Two side plates of a track frame must stand 93.62 mm apart, inside face to inside face. This part holds them there, at six places a side; with 12 robots a year that makes 144.

Each plate has a 9 mm hole at the part's axis. At two of the six places the outer plate has none, and a 9.53 mm bracket with a 16.5 mm hole locates that end.

Plastic chain guides lie against the plates, 25 mm thick, with 16.5 mm holes or slots that the part passes through. They must not wander inward, but need a little freedom to grow. At the bracket, the guide is 15 mm thick.

At one place a side, a tensioning strut swivels on the middle of the part. Its eye has a 23 mm bore, is 20 mm wide, and pushes with up to 2,415 N. Mud and water reach everything. One design should serve all places.

One shouldered round bar does all three jobs: distance, guide location and pivot. It is turned from 22.2 mm bright bar in 6061-T6, which leaves the middle at stock size for the strut's 23 mm eye.

Both ends are turned to 16 mm over 25.2 mm. They fit the 16.5 mm holes, and the shoulders hold each 25 mm guide against its plate with 0.2 mm to spare. The same end passes the 15 mm guide and the bracket, 24.5 mm together. Being symmetrical, it can't be fitted the wrong way round.

Each end has an M8 thread 20 mm deep, which stops short of the shoulder. That matters at the strut: taken as a beam on two supports, the shoulder sees 1,208 N x 25.2 mm on a solid 16 mm section, which is 76 MPa. The alloy yields at about 240. Paint keeps the water off, except under the strut's eye, which rubs it through. The bare alloy there stands up to neutral water, but grit wears it and acid or salty mine water pits it, so this spacer is looked at whenever the strut is out, and replaced if it is scored or pitted.

The model, in CadQuery:

```python
"""Spacer."""

import cadquery as cq

STRAP_T = 2.28
BLOCK_T = 9.53
LEAD = 0.5  # lead-in chamfer
END_PLAY = 0.4
WHEEL_W = 70
AXLE_SHIM_T = STRAP_T
AXLE_COLLAR = AXLE_SHIM_T + BLOCK_T
BAY = WHEEL_W + 2 * AXLE_COLLAR  # between the inner and the outer plate
POST_D = 22.225
POST_END_D = 16
POST_TAP = 20
GUIDE_T = 25
SPACER_WAIST = BAY - 2 * GUIDE_T - END_PLAY

waist = SPACER_WAIST
end_d = POST_END_D

end = (BAY - waist) / 2
collar = (
    cq.Workplane("XY", origin=(0, 0, end))
    .circle(POST_D / 2)
    .extrude(waist)
    .edges("%CIRCLE")
    .chamfer(LEAD)
)
bar = (
    cq.Workplane("XY")
    .circle(end_d / 2)
    .extrude(BAY)
    .edges("%CIRCLE")
    .chamfer(LEAD)
    .union(collar)
    .faces("<Z")
    .workplane()
    .hole(8, POST_TAP)
    .faces(">Z")
    .workplane()
    .hole(8, POST_TAP)
)

result = bar
```
